- Takes the turning of a servo motor to a gear that lies beyond the end of the motor's shaft.
- Datum: the motor's mounting flange, with distances outward.
- Motor shaft: 24 mm across, shoulder at 6 mm, end at 37 mm, with an 8 × 7 × 20 key and an M8 thread in its end.
- Mating gear: module 2, 52 teeth, 20° pressure angle, teeth from 49 to 65 mm, 100 mm centre distance.
- Motor and part go in together through a 104 mm opening, into a pocket 81 mm deep.
- Peak 17 N m, up to 3,500 rpm, both directions, in grease.
- Fitters change motors in the field, so it has to come off the shaft again.
- Yearly need: 3,000.

The centre distance and the mate's 52 teeth leave 48 teeth at module 2. Their tip circle is 100 mm, so the gear passes the 104 mm opening with the motor. The teeth are 18 mm wide, from 48 to 66 mm, and cover the mate by 1 mm at each side.

They start 11 mm beyond the shaft's end, so a 38 mm hub carries them from the motor's shoulder. At 17 N m the tooth force is only 350 N, and the hub bears that overhang easily. The keyway leaves 3.2 mm of wall.

The 24 mm bore goes right through. An M8 screw with a washer on the outer face reaches down it into the shaft and pulls the gear against the shoulder. Washer and head end at about 79 mm, inside the pocket. The blank is turned from 16MnCr5, hobbed, case-hardened and ground on the flanks, because it runs at motor speed.

CAD program (CadQuery, mm):

```python
"""J5 pinion. z = 0 is the outer face of its teeth, 66 mm from the motor's flange, and z rises toward the motor."""

import math
import cadquery as cq


def polar(r, angle):
    return r * math.cos(math.radians(angle)), r * math.sin(math.radians(angle))


SHORT_KEY = (8, 7, 20, 4)
KEY_PLAY = 0.3
BACKLASH = 0.04  # as a part of the module; the flanks are ground after hardening

module, teeth, width, bore = 2, 48, 18, 24
hub, length = 38, 60
edge = 0.5


def flank(module, teeth, count=5):
    """Radius and half the tooth's angle, from the root to the tip of a 20 degree involute."""
    pitch = module * teeth / 2
    base, root, tip = pitch * math.cos(math.radians(20)), pitch - 1.25 * module, pitch + module
    involute = lambda r: math.tan(math.acos(base / r)) - math.acos(base / r)
    half = (math.pi - BACKLASH) * module / 4 / pitch + involute(pitch)
    return [
        (r, math.degrees(half - involute(r)))
        for r in (root + (tip - root) * (k / (count - 1)) ** 1.4 for k in range(count))
    ]


def toothed(module, teeth):
    """The outline of a spur gear, with a tooth on +x."""
    points, step = flank(module, teeth), 360 / teeth
    (root, root_angle), (middle, middle_angle), (tip, tip_angle) = points[::2]
    outline = cq.Workplane("XY").moveTo(*polar(root, -root_angle))
    for k in range(teeth):
        a = k * step
        outline = (
            outline.threePointArc(polar(middle, a - middle_angle), polar(tip, a - tip_angle))
            .lineTo(*polar(tip, a + tip_angle))
            .threePointArc(polar(middle, a + middle_angle), polar(root, a + root_angle))
        )
        if k < teeth - 1:
            outline = outline.lineTo(*polar(root, a + step - root_angle))
    return outline.close()


def keyway_reach(bore):
    _, height, _, depth = SHORT_KEY
    return bore / 2 + height - depth + KEY_PLAY


# The turned blank, with a chamfer on each outer corner of its section
tip = module * (teeth + 2) / 2
blank = (
    cq.Workplane("XZ")
    .polyline([
        (bore / 2 + edge, 0),
        (tip - edge, 0),
        (tip, edge),
        (tip, width - edge),
        (tip - edge, width),
        (hub / 2, width),
        (hub / 2, length - edge),
        (hub / 2 - edge, length),
        (bore / 2 + edge, length),
        (bore / 2, length - edge),
        (bore / 2, edge),
    ])
    .close()
    .revolve(360, (0, 0, 0), (0, 1, 0))
)

# The spaces between the teeth
spaces = (
    cq.Workplane("XY")
    .circle(module * (teeth + 4) / 2)
    .extrude(width)
    .cut(toothed(module, teeth).extrude(width))
)

# The keyway on +x
keyway = cq.Workplane("XY").box(keyway_reach(bore), SHORT_KEY[0], length, centered=(False, True, False))

result = blank.cut(spaces).cut(keyway)
```
